- Floor of a drawer that holds a desktop computer; one a year.
- Datum: rear face of the drawer's back, on the drawer's centreline. The back stands on the floor.
- Sides: inner faces 430 mm apart, with grooves 5 deep and 9.2 mm high. The front has the same groove, its inner face 334 mm ahead.
- Two 120 mm fans: centres 254 ahead and 72 mm each side; holes on a 105 mm square.
- Power supply, fan downward: fan centre 83 ahead, 115 mm right.
- Metal tray: M4 bolts at (37, −110), (167, −110), (37, 8) and (172, 170).
- Drive: M3 bolts at 240 and 316.6 ahead, 143.2 and 204.9 mm left.
- Plugs and leads hang up to 50 mm behind the back.
- Load: 16 kg in all. Fingers must not reach the fans from below.

The grooves ask for a thin board that keeps its size, so I use 9 mm plywood and rout everything in one set-up. It is 439.6 mm wide and enters each groove with 0.2 mm to spare at the bottom.

Under each fan I cut eleven slots across a 116 mm circle. They are 5 mm wide, which stops even the 5.6 mm test finger for small children, with 4.5 mm bars between them, and open about 53 cm² per fan. The supply's slots are turned a quarter.

The slots are this narrow to keep fingers out: a child's finger passes a 10 mm slot, and the blades turn only about 14 mm above the floor's underside. Slots of 10 mm would open 68 cm², but would need a wire guard under each fan. With 5.4 mm gaps at a pitch of 7 mm, it would leave about 68 × 5.4 / 7 = 52 cm², no more than the narrow slots do alone. The supply has a guard of its own.

The weakest line crosses one fan grille and the supply's, and leaves about 213 mm of wood, 40 mm of it in the ledge. With 157 N spread over 430 mm, the moment there is about 7 N m, so the stress is 7,000 / (213 × 9² / 6) = 2.4 MPa, which plywood carries easily.

Behind the back the floor runs on as a ledge, 40 mm long and 370 mm wide, under the plugs and most of the leads. Bolt holes are 4.5 mm for M4 and 3.4 mm for M3.

CAD program (build123d, mm):

```python
"""Drawer floor. A grille lies under each fan, and one under the supply."""

import math
from build123d import *

BOARD = 18                                   # edge-glued spruce
LEFT, RIGHT = -1, 1
SIDES = {LEFT: "left", RIGHT: "right"}
TOP_BULGE = 492
BOX_IN = 276
LEG_T = 36
LEG_IN = BOX_IN - LEG_T
SLIDE_T = 13                                 # a 12.7 slide takes a gap of 12.7 to 13.5, and is drawn to fill it
FRONT_X = TOP_BULGE - BOARD
PLY, FLOOR_T, GROOVE, FIT = 12, 9, 5, 0.2
DRAWER_HALF = LEG_IN - SLIDE_T
DRAWER_BACK = 128
DRAWER_IN, DECK_Z, INNER_X = DRAWER_HALF - PLY, 607, FRONT_X - PLY
TONGUE_HALF = DRAWER_IN + GROOVE - FIT
LEDGE = (40, 370, 8)                                 # the floor runs on behind the back, under the plugs and their leads
FAN_HOLES = 105
FAN_X = 382
FAN_Y = 72
GRILLE_SLOT = 5                              # too narrow for a child's finger
GRILLE_PITCH = 9.5
GRILLE_SLOTS = 11
GRILLE_D = 116
TRAY_T = 1
TRAY_X = DRAWER_BACK + PLY
PSU_AT, PSU = (TRAY_X + TRAY_T, 40, DECK_Z + TRAY_T), (140, 150, 86)         # ATX supply, its fan downward over a grille
PSU_FAN = (PSU_AT[0] + PSU[0] / 2, PSU_AT[1] + PSU[1] / 2)
SSD_AT = (404, -174)
SSD_HOLES = ((-36, 40.6), 61.7)
Z = Vector(0, 0, 1)


def facing(way, x, y, z):
    """A fastener's place: its head looks this way."""
    return Location(Plane((x, y, z), z_dir=way))


def both(*values):
    return [s * v for v in values for s in SIDES]


DECK_HOME = Pos(DRAWER_BACK, 0, DECK_Z - FLOOR_T)
FAN_HOME = {s: Pos(FAN_X, s * FAN_Y, DECK_Z) for s in SIDES}
TRAY_BOLTS = [Pos(x, y, DECK_Z + TRAY_T) for x, y in ((165, -110), (295, -110), (165, 8), (300, 170))]
FAN_BOLTS = [FAN_HOME[s] * Pos(u, v, -FLOOR_T - 0.8) * Rot(180, 0, 0) for s in SIDES for u in both(FAN_HOLES / 2) for v in both(FAN_HOLES / 2)]
SSD_BOLTS = [facing(-Z, SSD_AT[0] + u, SSD_AT[1] + v, DECK_Z - FLOOR_T) for u in SSD_HOLES[0] for v in both(SSD_HOLES[1] / 2)]


def within(home, places):
    """Fasteners' places as the piece that stands at home sees them."""
    return [home.inverse() * p for p in places]


def holes(home, places, d, depth):
    with Locations(*within(home, places)):
        Hole(d / 2, depth)


def outline(*corners):
    """A polygon; a third number is the radius of that corner."""
    with BuildSketch() as shape:
        with BuildLine():
            Polyline(*[c[:2] for c in corners], close=True)
        make_face()
        for c in corners:
            if len(c) == 3:
                fillet(shape.vertices().sort_by_distance((c[0], c[1], 0))[0], c[2])
    return shape.sketch


length, (ledge, width, r) = INNER_X + GROOVE - FIT - DRAWER_BACK, LEDGE
half = [(length, TONGUE_HALF), (0, TONGUE_HALF), (0, width / 2, r), (-ledge, width / 2, r)]
grilles = [*[Pos(FAN_X - DRAWER_BACK, y) for y in both(FAN_Y)], Pos(PSU_FAN[0] - DRAWER_BACK, PSU_FAN[1]) * Rot(0, 0, 90)]
with BuildPart() as floor:
    with BuildSketch():
        add(outline(*half, *[(c[0], -c[1], *c[2:]) for c in reversed(half)]))
        for k in range(-(GRILLE_SLOTS // 2), GRILLE_SLOTS // 2 + 1):
            chord = 2 * round(math.sqrt((GRILLE_D / 2) ** 2 - (k * GRILLE_PITCH) ** 2))
            with Locations(*[p * Pos(0, k * GRILLE_PITCH) for p in grilles]):
                SlotOverall(chord, GRILLE_SLOT, mode=Mode.SUBTRACT)
    extrude(amount=FLOOR_T)
    holes(DECK_HOME, TRAY_BOLTS + FAN_BOLTS, 4.5, 2 * FLOOR_T)
    holes(DECK_HOME, SSD_BOLTS, 3.4, 2 * FLOOR_T)

result = floor.part
```
